We need a bracket that stands out from the side frame of a tracked robot and carries the top end of a suspension strut. Measure from the frame's outer face, the strut pin's height and the bracket's own middle plane.

The pin lies 80 mm out from the frame and 88 mm behind the middle plane. Two lugs, each 6 mm thick, run from the pin to the bracket. Their middles are 66.5 and 93.5 mm out, and their ends are 44 mm high, centred on the pin's height. One bracket in three carries a second pair on its other face.

The strut pushes up with 4.5 kN as it reaches its stop. A swing arm's boss of 44 mm radius turns below, its axis 29 mm ahead and 78 mm down. Mud and water reach everything. We build 1,200 a year.

The load sits off to one side, so the post is twisted as well as bent. At the frame it sees 4.5 × 80 = 360 N m of bending and 4.5 × 88 = 396 N m of twist.

A flat of S355, 15 mm thick and 66 mm high, takes both. Bending gives 360,000/(15 × 66²/6) = 33 MPa. Twist gives about 396,000/(0.28 × 66 × 15²) = 95 MPa in shear. Twist therefore sets the thickness.

The post is laser cut and welded by its end to the frame, then coated with it. It is 104 mm long, 7.5 mm past the outer lug, which leaves room for that lug's weld. It reaches 30 mm below the pin's height and 36 above, so the 44 mm lug ends have space for weld all round. Its lower edge clears the swing arm's boss by more than 8 mm. The outer corners are rounded to 3 mm.

CAD program (CadQuery, mm):

```python
"""Strut post. x points out from the frame, whose outer face lies at x = -80; x = 0 is midway between the lugs. y points up from the strut pin's height, and z = 0 is the post's middle plane."""

import cadquery as cq

HULL_X = 255
TRACK_X = 347
FRAME_T = 12
FRAME_X = HULL_X + FRAME_T
STUB_FOOT = FRAME_X - TRACK_X
POST_T = 15

result = (
    cq.Workplane("XY", origin=(STUB_FOOT, -30, 0))
    .rect(24 - STUB_FOOT, 66, centered=False)
    .extrude(POST_T / 2, both=True)
    .edges("|Z and >X")
    .fillet(3)
)
```
